The exhaust line of our diffusion pump turns upward through an elbow. We need the vertical pipe that carries on from there to the outlet flange.

Heights are from the elbow's level end face. That end is 219.1 mm outside and 199.1 mm inside, in mild steel. The flange's underside lies at 411 mm, and its bore is 193.2 mm. A removable baffle with plates 191 mm across hangs inside the pipe and is drawn out upward for washing.

Outside, a water-cooled copper coil covers the pipe from about 15 to 370 mm and takes heat from its wall. A 12 mm steel brace from the pump body meets the pipe at 350 mm.

The pipe holds vacuum against 1 bar, with oil vapour inside. All joints to elbow, flange and brace are permanent. Quantity: 100 a year.

A straight pipe between two level faces needs no more than a square saw cut at each end. I use mild steel tube, 203.2 mm outside with a 5 mm wall, cut to 411 mm. It welds to the steel elbow, flange and brace, and it leads heat to the coil about three times as well as stainless.

The bore is 193.2 mm, flush with the flange, and leaves the baffle plates 1.1 mm a side.

The elbow sets the wall, not the vacuum. The elbow's bore is 199.1 mm, so a 3 mm wall, 199.2 mm outside, would have next to nothing to stand on. At 5 mm the pipe lands on a ring 2 mm wide, and 8 mm of the elbow's end face stays free outside it for the weld. Against collapse, 2.2 × 210,000 × (5 / 203)³ = 6.9 MPa, or 69 bar, where the pipe sees 1.

The part in build123d (millimetres):

```python
"""Riser."""

from build123d import *

FORE_Z = 388
OUTLET_Z = 1118
ELBOW_R = 305
RISER_Z = FORE_Z + ELBOW_R
RISER_D, RISER_WALL = 203.2, 5
OUTLET_T = 14
OUTLET_BORE = RISER_D - 2 * RISER_WALL
RISER_L = OUTLET_Z - OUTLET_T - RISER_Z
UP = (Align.CENTER, Align.CENTER, Align.MIN)
d = RISER_D
bore = OUTLET_BORE
height = RISER_L

with BuildPart() as part:
    Cylinder(d / 2, height, align=UP)
    if bore:
        Hole(bore / 2)

result = part.part
```
